- Output half of the housing for a small geared motor; five per robot arm, 100,000 a year.
- Datum: the output axis at the outer face, z = 0; inside is negative. The lid meets it at z = -14.7.
- Output gear: an 8 mm hub passes out, and a 9.4 mm shoulder bears at z = -1.5.
- Gear pin: 2 mm across, at (-10.2, 2.5), with its end at z = -0.9. It must not escape.
- Motor: axis at z = -14.7, can 20.1 mm round with flats 15.1 mm apart, 25 mm long. Its front is centred at (-21.3, -2.9) and the shaft points 14° clockwise from x. End bosses are 6.1 and 10 mm across. On this half's side a terminal, 2 mm wide, stands out 3 mm at the rear, at z = -8.1.
- Three 2.3 mm tapping screws arrive through the lid at (-3, -10.8), (-24, 10.2) and (-45, -9.2). The arm holds the unit from outside at two or all three of these places.
- Tightest fits: a 26.7 mm gap between the forearm's ribs, across y, and the hand's 38.4 mm tube, with z = 0 lying 10.2 mm above its axis.
- Loads: 0.25 N m of output torque, 32 N on the output teeth.
- Pupils should see the gears.

Splitting the housing through the motor's axis lets motor and gears be laid in from one side, so this half needs only open shapes.

See-through polycarbonate shows the gears and holds tapping screws. Walls of 1.5 mm keep the half 26.4 mm wide, which leaves 0.15 mm a side between the forearm's ribs and clears the 38.4 mm tube.

The wall itself is the output bearing: an 8.15 mm bore for the 8 mm hub. For the gear pin, a small boss deepens the seat, and a ledge with a 1.2 mm hole stops the pin from working out.

Two ribs cut to the can's shape, a wall at its front and half-round seats for its bosses hold the motor. A slot at the rear seat lets the terminal out. Its sides lean 3°, because the mould's halves shut on each other there.

Each screw boss has a hole from both ends, 6.6 mm deep, with 1.5 mm left between. The lid's screws use the inner holes, and the arm's screws or pegs use the outer ones. No separate mounting lugs are needed.

CAD program (CadQuery, mm):

```python
"""Gear case."""

import math
import cadquery as cq

LOW_DRAFT = 0.5
SHUT_OFF = 3  # the lean of a window's edges, where the mould's halves shut on each other
LEAD_IN = 0.4
SMALL_SCREW = 2.3
SMALL_PILOT = 1.95
MOTOR_D = 20.1
MOTOR_FLATS = 15.1
MOTOR_L = 25
MOTOR_BOSS = 6.1
MOTOR_REAR_BOSS = 10
MOTOR_TAB = 0.33 * MOTOR_D
MOTOR_SKEW = -14  # keeps the case slim and centred on its output
UNIT_HALF = 13.2
UNIT_NOSE = 10.4
UNIT_TAIL = -49.3
UNIT_WALL = 1.5
WORM_Z = -14.7  # motor axis and seam of the case
WORM_MESH = 9.5
WORM_CENTRES = 8
GEAR_PIN = 2
GEAR_PIN_L = 21.8
GEAR_CENTRES = 10.5
SIDE_PIN_Z = -22.7
PIN_BOSS_Z = -2.8
PIN_FLOAT = 0.15
OUTPUT_HUB = 8
UNIT_SCREWS = [(-3, -10.8), (-24, 10.2), (-45, -9.2)]


def sin(degrees):
    return math.sin(math.radians(degrees))


def cos(degrees):
    return math.cos(math.radians(degrees))


def tan(degrees):
    return math.tan(math.radians(degrees))


def polar(radius, angle, centre=(0, 0)):
    return (centre[0] + radius * cos(angle), centre[1] + radius * sin(angle))


PIN_A = polar(GEAR_CENTRES, 180 + MOTOR_SKEW)
RIB_H = -1 - WORM_Z  # ribs and bosses run from the seam into the roof
RIB_GAIN = RIB_H * tan(LOW_DRAFT)  # how far each of their sides widens on the way


def on_motor(part):
    """Places a part drawn with x along the shaft, from the can's front, and z up from the seam."""
    return part.translate((-GEAR_CENTRES - WORM_MESH, -WORM_CENTRES, WORM_Z)).rotate((0, 0, 0), (0, 0, 1), MOTOR_SKEW)


def bore(d, z0, z1, at=(0, 0), lead=LEAD_IN, draft=0):
    """A seat, d across at its mouth z0, with a lead-in there."""
    floor = d / 2 - (abs(z1 - z0) - lead) * tan(draft)
    profile = [(0, z0), (d / 2 + lead, z0), (d / 2, z0 + math.copysign(lead, z1 - z0)), (floor, z1), (0, z1)]
    return cq.Workplane("XZ", origin=(*at, 0)).polyline(profile).close().revolve(360, (0, 0, 0), (0, 1, 0))


def window(x0, x1, half, height):
    """An opening from the seam up, whose edges lean."""
    return cq.Workplane().center((x0 + x1) / 2, 0).rect(x1 - x0, 2 * half).extrude(height, taper=SHUT_OFF)


def round_window(d, x0, x1):
    """Half of a round opening along x, above the seam; its ends lean."""
    return cq.Workplane("YZ", origin=(x0, 0, 0)).circle(d / 2).extrude(x1 - x0).intersect(window(x0, x1, d, d))


def unit_outline():
    x, y = UNIT_SCREWS[0]
    corner = UNIT_HALF + y
    lean = math.degrees(math.atan2(-y, x) - math.acos((UNIT_NOSE - corner) / math.hypot(x, y)))
    middle = (lean + 90) / 2
    back = -GEAR_CENTRES - WORM_MESH - MOTOR_L - 0.1 - UNIT_WALL  # the wall behind the motor, square to its shaft
    return (
        cq.Workplane(origin=(0, 0, WORM_Z))
        .moveTo(*polar(UNIT_NOSE, -lean))
        .threePointArc((UNIT_NOSE, 0), polar(UNIT_NOSE, lean))
        .lineTo(*polar(corner, lean, (x, -y)))
        .threePointArc(polar(corner, middle, (x, -y)), (x, UNIT_HALF))
        .lineTo((back - UNIT_HALF * sin(MOTOR_SKEW)) / cos(MOTOR_SKEW), UNIT_HALF)
        .lineTo(UNIT_TAIL, (back - UNIT_TAIL * cos(MOTOR_SKEW)) / sin(MOTOR_SKEW))
        .lineTo(UNIT_TAIL, -UNIT_HALF)
        .lineTo(x, -UNIT_HALF)
        .threePointArc(polar(corner, -middle, (x, y)), polar(corner, -lean, (x, y)))
        .close()
    )


def unit_body(wall=0):
    """Outside of the case; with wall, the room in it."""
    outline = unit_outline()
    if wall:
        outline = outline.offset2D(-wall, "intersection")
    return outline.extrude(-wall - WORM_Z, taper=LOW_DRAFT)


def motor_cradle():
    """Two ribs under the can and a wall at its front, from the seam to the inside of the case."""
    can = (
        cq.Workplane("YZ", origin=(-MOTOR_L, 0, 0))
        .circle(MOTOR_D / 2 + 0.05)
        .extrude(MOTOR_L)
        .intersect(cq.Workplane().box(3 * MOTOR_L, MOTOR_FLATS + 0.1, 40))
    )
    return on_motor(
        cq.Workplane(origin=(0, 0, RIB_H))
        .pushPoints([(-4, 0), (-17, 0)])
        .rect(1 + 2 * RIB_GAIN, 40)
        .extrude(-RIB_H, taper=LOW_DRAFT)
        .cut(can)
        .union(
            cq.Workplane(origin=(0.8, -3.9, RIB_H))
            .rect(1.2 + 2 * RIB_GAIN, 16.2 + 2 * RIB_GAIN)
            .extrude(-RIB_H, taper=LOW_DRAFT)
        )
    )


def motor_openings():
    """Seats of the motor's two bosses, and the slot for a terminal."""
    return on_motor(
        round_window(MOTOR_BOSS + 0.1, -1, 2)
        .union(round_window(MOTOR_REAR_BOSS + 0.1, -MOTOR_L - 5, 1 - MOTOR_L))
        .union(window(-MOTOR_L - 5, -MOTOR_L + 1, 1.7, MOTOR_TAB + 1))
    )


def unit_bosses():
    """Round the three screws, from the seam to the inside of the case; the last one fills its corner."""
    x, y = UNIT_SCREWS[2]
    radius = SMALL_SCREW + RIB_GAIN
    top = cq.Workplane(origin=(0, 0, WORM_Z + RIB_H))
    corner = (
        cq.Workplane(origin=(0, 0, WORM_Z + RIB_H))
        .moveTo(UNIT_TAIL, -UNIT_HALF)
        .lineTo(x + radius, -UNIT_HALF)
        .lineTo(x + radius, y)
        .threePointArc(polar(radius, 45, (x, y)), (x, y + radius))
        .lineTo(UNIT_TAIL, y + radius)
        .close()
        .extrude(-RIB_H, taper=LOW_DRAFT)
    )
    return top.pushPoints(UNIT_SCREWS[:2]).circle(radius).extrude(-RIB_H, taper=LOW_DRAFT).union(corner)


# the room's roof and its two sharp upright corners are rounded
room = unit_body(UNIT_WALL)
room = room.edges(
    cq.selectors.StringSyntaxSelector(">Z")
    + cq.selectors.NearestToPointSelector((UNIT_TAIL, UNIT_HALF, WORM_Z / 2))
    + cq.selectors.NearestToPointSelector((UNIT_TAIL, -UNIT_HALF, WORM_Z / 2))
).fillet(UNIT_WALL / 2)

case = (
    motor_cradle()
    .union(unit_bosses())
    .intersect(unit_body(UNIT_WALL / 2))
    .union(unit_body().cut(room))
    .cut(motor_openings())
    .cut(
        cq.Workplane(origin=(0, 0, WORM_Z))
        .pushPoints(UNIT_SCREWS)
        .circle(SMALL_PILOT / 2)
        .extrude(6.6, taper=LOW_DRAFT)
    )
)
for at in UNIT_SCREWS:
    case = case.cut(bore(SMALL_PILOT, 0, -6.6, at, draft=LOW_DRAFT))

case = (
    case.union(cq.Workplane(origin=(*PIN_A, PIN_BOSS_Z)).circle(4.4 / 2).extrude(-UNIT_WALL - PIN_BOSS_Z))
    .cut(bore(OUTPUT_HUB + 0.15, -UNIT_WALL, 0, lead=0.3))
    .cut(bore(GEAR_PIN + 0.05, PIN_BOSS_Z, SIDE_PIN_Z + GEAR_PIN_L + PIN_FLOAT, PIN_A, 0.2))
    .cut(cq.Workplane(origin=(*PIN_A, PIN_BOSS_Z)).circle(1.2 / 2).extrude(-PIN_BOSS_Z))  # a ledge traps the pin
)

result = case
```
